This is the right-hand long wall of a 300 kg fertilizer hopper. Datum: the centre of the hopper floor's top face.

Inside, the hopper is 216 square at the floor and 1,286 long by 756 wide at 650 up. From there all walls rise upright to a rim at 755. The wall meets a floor plate, two end walls and, at each corner, a narrow strip that takes 8 off the wall's end at the floor and 22 from the 650 level up.

Outside, the wall rests on a level 48 mm tube whose centre is 310 up. M8 U-bolts hold it there at 90 behind and 220 ahead of the centre, legs 56 apart, with a loose plate inside to spread the load. The rear one may have to hold 2.4 kN on a bump.

People lean bags on the rim. Damp fertilizer lies against the inside. 300 a year.

Damp fertilizer decides the material: 2 mm stainless 304, laser-cut, bent, TIG welded to its neighbours and pickled.

The wall is one piece with two bends. The slope leans 22.6 degrees from upright, as the floor and the upper size require. At the 650 level it bends upright, and at the rim it turns inward 90 degrees as a lip 35 mm deep. Band and lip together make an angle section along the 1.24 m top edge, which stiffens thin sheet and gives bags a smooth edge to rest on. The lip's ends are cut back to meet the lips of the end walls.

The sides taper from 200 mm at the floor to 1,241 mm, which leaves the corner strips their room.

Four 9 mm holes take the U-bolts. If the clamps slipped, 2.4 kN on two holes would press on the sheet with 2,400 / (2 × 8 × 2) = 75 MPa.

The model, in CadQuery:

```python
"""Hopper right. The slope's inner face lies on XY: x points forward, y up the slope and z outward. The origin is at floor level, 108 to the right of the floor's centre. In the constants, the floor is at height 640 and the hopper's centre at x = 25."""

from math import atan, cos, pi, sin, tan
import cadquery as cq

SIDES = (1, -1)  # upper and lower leg of a U-bolt
CLEAR = {6: 6.6, 8: 9, 10: 11, 12: 13.5, 16: 17.5}
BEND_R = {2: 2, 2.5: 3, 3: 4, 5: 6, 6: 8, 8: 10}  # inside radius by sheet thickness
HOPPER_X, HOPPER_L, HOPPER_W, HOPPER_T = 25, 1290, 760, 2
RIM_Z, KNEE_Z, FLOOR_Z, THROAT, LIP, FACET, FACET_LOW = 1395, 1290, 640, 216, 35, 22, 8
IN_L, IN_W, TAPER = HOPPER_L / 2 - HOPPER_T, HOPPER_W / 2 - HOPPER_T, KNEE_Z - FLOOR_Z
SIDE_LEAN = atan((IN_W - THROAT / 2) / TAPER)
CRADLE_D = 48
CRADLE_Z = 950
U_BOLT_X = (-65, 245)
U_BOLT_D = 8
U_BOLT_R = (CRADLE_D + U_BOLT_D) / 2


def symmetric(*half):
    """An outline from its half on the +x side."""
    return [*half, *((-x, y) for x, y in reversed(half))]


def around(centre, r, angle):
    """A point (y, z) on a bend, at an angle from z toward y."""
    return centre[0] + r * sin(angle), centre[1] + r * cos(angle)


def up_the_wall(z):
    """How far up the side wall a cradle tube at that height touches."""
    return (z - FLOOR_Z + (HOPPER_T + CRADLE_D / 2) * sin(SIDE_LEAN)) / cos(SIDE_LEAN)


def u_bolt_holes(x, z, side):
    return [(side * (HOPPER_X - x), up_the_wall(z) + leg * U_BOLT_R) for leg in SIDES]


half = IN_L
lean = SIDE_LEAN
holes = [hole for x in U_BOLT_X for hole in u_bolt_holes(x, CRADLE_Z, -1)]

t, radius = HOPPER_T, BEND_R[HOPPER_T]
setback, edge = radius * tan(lean / 2), half - FACET
knee = TAPER / cos(lean) - setback
band = RIM_Z - KNEE_Z - t - radius - setback

slope = (
    cq.Workplane("XY")
    .polyline(symmetric((THROAT / 2 - FACET_LOW, t * tan(lean)), (edge - 0.5, knee - 0.5), (edge - 0.5, knee)))
    .close()
    .pushPoints(holes)
    .circle(CLEAR[U_BOLT_D] / 2)
    .extrude(t)
)

# the upright band with the bends at its foot and rim
foot = (knee, -radius)
rim = (knee + band * cos(lean), -radius - band * sin(lean))
outer = radius + t
turned = lean + pi / 2
upright = (
    cq.Workplane("YZ")
    .moveTo(*around(foot, outer, 0))
    .threePointArc(around(foot, outer, lean / 2), around(foot, outer, lean))
    .lineTo(*around(rim, outer, lean))
    .threePointArc(around(rim, outer, lean + pi / 4), around(rim, outer, turned))
    .lineTo(*around(rim, radius, turned))
    .threePointArc(around(rim, radius, lean + pi / 4), around(rim, radius, lean))
    .lineTo(*around(foot, radius, lean))
    .threePointArc(around(foot, radius, lean / 2), around(foot, radius, 0))
    .close()
    .extrude(edge - 0.5, both=True)
)

lip_plane = cq.Plane(
    origin=(0, *around(rim, radius, turned)),
    xDir=(1, 0, 0),
    normal=(0, cos(lean), -sin(lean)),
)
lip = (
    cq.Workplane(lip_plane)
    .polyline(symmetric((edge - 0.5, 0), (half - FACET / 2 - 1.2, FACET / 2 - radius + 1), (half - LIP + t - 0.2, LIP - t - radius)))
    .close()
    .extrude(t)
)

result = slope.union(upright).union(lip)
```
